Datum: beam centre; y rearward, z up, in mm.

- Job: close the end of a ceramic beam and carry its covers, a drive rail and a buffer.
- Beam end: 140 x 260, with M8 threads at y ±58, z ±118. Its bore must stay reachable for a hose.
- Sheet covers, 1.5 thick, have outside faces at y -126 and 275, z -195 and 230. M4 screws enter from the top at y 205 and 255, the rear at z -150 and 180, and below at y -104.
- An end cap needs M4 threads at y -85 and 225, z -179.
- Rail anchor: two M5 threads at y 146.5, z -8 and -38. Pull: 950 N along the beam.
- Buffer: M8 thread at y -35, z 188; 580 N.
- Pleated bellows, 18 deep, end along the front and top edges.
- Moving part, so keep it light. 400 a year.

Everything meets in one plane, so I use a flat plate, laser cut from 5052 and then drilled and tapped. It fills the covers' inside, 397.5 x 422 mm.

Thickness is 10 mm. This leaves 3 mm beside each M4 thread in the edges, and carries the rail. The anchor sits on a bar 70 mm high between two windows. Treated as a cantilever, the bar sees 950 x 56.5 / (70 x 10² / 6) = 46 MPa. At 5 mm it would see 184 MPa.

A central 90 x 200 mm window opens the beam's bore. Three more remove weight where nothing is fixed. Their corners have 15 mm radii. The front and top margins stay solid as seats for the bellows.

CAD program (build123d, mm):

```python
"""End frame."""

from build123d import *

RIGHT, LEFT, REAR, FRONT, UP, DOWN = (Vector(v) for v in ((1, 0, 0), (-1, 0, 0), (0, 1, 0), (0, -1, 0), (0, 0, 1), (0, 0, -1)))
BOTH = (-1, 1)
HANG = (Align.CENTER, Align.CENTER, Align.MAX)
PITCH = {2.5: 0.45, 3: 0.5, 4: 0.7, 5: 0.8, 6: 1, 8: 1.25, 10: 1.5, 12: 1.75, 16: 2, 20: 2.5}
CORE = {2.5: 2.05, 3: 2.5, 4: 3.3, 5: 4.2, 6: 5, 8: 6.8, 10: 8.5, 12: 10.2}
CLEAR = {3: 3.4, 4: 4.5, 5: 5.5, 6: 6.6, 8: 9, 10: 11, 12: 13.5}
SHEET = 1.5  # all covers


def spots(way, *points):
    """Places on a face that looks along way: a hole goes down from each, and a screw's head stands on it."""
    return [Plane(origin=p, z_dir=way).location for p in points]


def raised(places, height):
    return [p * Pos(0, 0, height) for p in places]


def within(frame, places):
    return [frame * p for p in places]


BRIDGE_Y, CARRIAGE_X, RAM_TOP = 180, -172, 2722
Y_RANGE = (-730, 480)
LONG_BUFFER = 40
PAD_T, PAD_GAP, WALL = 16, 5, 16
INNER, OUTER = PAD_T + PAD_GAP, PAD_T + PAD_GAP + WALL  # a wall's faces, from the guide
GUIDE_X = 685
GUIDE_Z = 990
GUIDE_W = 170
FOOT_L = 580
FOOT_WALL = 30
GUIDE_ENDS = (BRIDGE_Y + Y_RANGE[0] - FOOT_L / 2 - LONG_BUFFER, BRIDGE_Y + Y_RANGE[1] + FOOT_L / 2 + LONG_BUFFER)
FOOT_SIDE = GUIDE_W / 2 + INNER + FOOT_WALL
BEAM_Z = 1910
BEAM_X = (-738, 800)
BEAM_W = 140
BEAM_H = 260
COVER_Y = (-126, 275)
COVER_Z = (-195, 230)
FRAME_T = 10
FRAME_BOLTS = [(s * 58, t * 118) for s in BOTH for t in BOTH]
FRAME_TOP_Y, FRAME_REAR_Z, FRAME_LOW_Y = (205, 255), (-150, 180), -104
CAP_SCREWS = [(y, COVER_Z[0] + 16) for y in (-85, 225)]
X_BUFFER_AT = (-35, 188)  # near the height of the carriage's centre of mass, where an upright tube backs the carriage's end plate
CARRIAGE_Y, CARRIAGE_Z = BEAM_W / 2 + OUTER, BEAM_H / 2 + OUTER
RAM_Y = -200
BREAK_T = 10  # a plate of laminate keeps the Z drive's heat out of the ram
TOWER_TOP = 3030 - BEAM_Z
BASE_T = 10
CROWN_T = 12
MAST_Z = (CARRIAGE_Z + BASE_T, TOWER_TOP - SHEET - CROWN_T)
HANGER_Y = 112
HANGER_T = 12
RAIL_T = 5
RAIL_Z = -13
ANCHOR_SCREWS = spots(UP, *[(s * 15, 0, 0) for s in BOTH])
ROLLER_D = 16
MOUNT_Y = 50
RAIL_Y = (ROLLER_D + RAIL_T) / 2
Y_DRIVE = Plane(origin=(FOOT_SIDE + MOUNT_Y, -120, 5), x_dir=REAR, z_dir=UP).location  # on the foot
X_DRIVE = Plane(origin=(65, CARRIAGE_Y + MOUNT_Y, -10), x_dir=LEFT, z_dir=UP).location  # on the carriage
Z_DRIVE = Plane(origin=(-RAIL_Z, HANGER_Y + HANGER_T + MOUNT_Y, 10), x_dir=UP, z_dir=RIGHT).location  # on the ram's cap
FOOT = Pos(GUIDE_X, BRIDGE_Y, GUIDE_Z)
BRIDGE = Pos(0, BRIDGE_Y, BEAM_Z)
CARRIAGE = BRIDGE * Pos(CARRIAGE_X, 0, 0)
RAM = Pos(CARRIAGE_X, BRIDGE_Y + RAM_Y, RAM_TOP)
CAP = RAM * Pos(0, 0, BREAK_T)
DRIVES = {"Y": FOOT * Y_DRIVE, "X": CARRIAGE * X_DRIVE, "Z": CAP * Z_DRIVE}


def seen_from(frame, places):
    """Places of the machine, in a piece's own frame."""
    return within(frame.inverse(), places)


def anchor_places(axis, ends):
    """Where the two anchors of a drive rail stand, on plates at these two coordinates along the axis."""
    unit, i = DRIVES[axis], "XYZ".index(axis)
    way = tuple(Plane(unit).x_dir)[i]
    near, far = sorted((end - tuple(unit.position)[i]) * way for end in ends)
    return [unit * Pos(x, RAIL_Y, RAIL_Z) * Rot(0, turn, 0) for x, turn in ((near, 90), (far, -90))]


RAIL_ENDS = {"Y": GUIDE_ENDS, "X": BEAM_X, "Z": (BEAM_Z + MAST_Z[0], BEAM_Z + MAST_Z[1])}
ANCHORS = {axis: anchor_places(axis, ends) for axis, ends in RAIL_ENDS.items()}


def drilled(places, d, depth):
    with Locations(*places):
        Cylinder(d / 2, depth, align=HANG, mode=Mode.SUBTRACT)


def tapped(places, m, depth):
    """A blind thread, with the tap drill three pitches deeper."""
    drilled(places, m, depth)
    drilled(places, CORE[m], depth + 3 * PITCH[m])


def outline(points, plane=Plane.XY, radius=0):
    """A sketch with straight sides. A point may give the radius of its corner as a third value."""
    with BuildSketch(plane) as sketch:
        with BuildLine():
            Polyline(*[p[:2] for p in points], close=True)
        make_face()
        for p in points:
            if r := p[2] if len(p) > 2 else radius:
                fillet(sketch.vertices().sort_by_distance((p[0], p[1], 0))[0], r)
    return sketch.sketch


def rounded(x, y, radius, plane=Plane.XY):
    return outline([(x[0], y[0]), (x[1], y[0]), (x[1], y[1]), (x[0], y[1])], plane, radius)


FRAME_X = (BEAM_X[0] - FRAME_T / 2, BEAM_X[1] + FRAME_T / 2)


def frame_screws(x):
    """The screws in the top, rear and bottom edges of the end frame at x, on the outside of the beam's covers."""
    return (spots(UP, *[(x, y, COVER_Z[1]) for y in FRAME_TOP_Y]), spots(REAR, *[(x, COVER_Y[1], z) for z in FRAME_REAR_Z]), spots(DOWN, (x, FRAME_LOW_Y, COVER_Z[0])))


def anchor_holes(axis, end):
    return within(ANCHORS[axis][end], ANCHOR_SCREWS)


with BuildPart() as frame:
    extrude(rounded((COVER_Y[0] + SHEET + 0.5, COVER_Y[1] - SHEET), (COVER_Z[0] + SHEET, COVER_Z[1] - SHEET), 4, Plane.YZ), FRAME_T / 2, both=True)
    for y, z in (((-45, 45), (-100, 100)), ((90, 245), (10, 195)), ((90, 200), (-165, -60)), ((0, 65), (145, 195))):
        extrude(rounded(y, z, 15, Plane.YZ), FRAME_T / 2, both=True, mode=Mode.SUBTRACT)
    drilled(spots(RIGHT, *[(FRAME_T / 2, *p) for p in FRAME_BOLTS]), CLEAR[8], FRAME_T)
    drilled(spots(RIGHT, *[(FRAME_T / 2, *p) for p in CAP_SCREWS]), 4, FRAME_T)
    drilled(spots(RIGHT, (FRAME_T / 2, *X_BUFFER_AT)), 8, FRAME_T)
    drilled(seen_from(BRIDGE * Pos(FRAME_X[1], 0), anchor_holes("X", 0)), 5, FRAME_T)
    tapped([p for side in frame_screws(0) for p in raised(side, -SHEET)], 4, 12)

result = frame.part
```
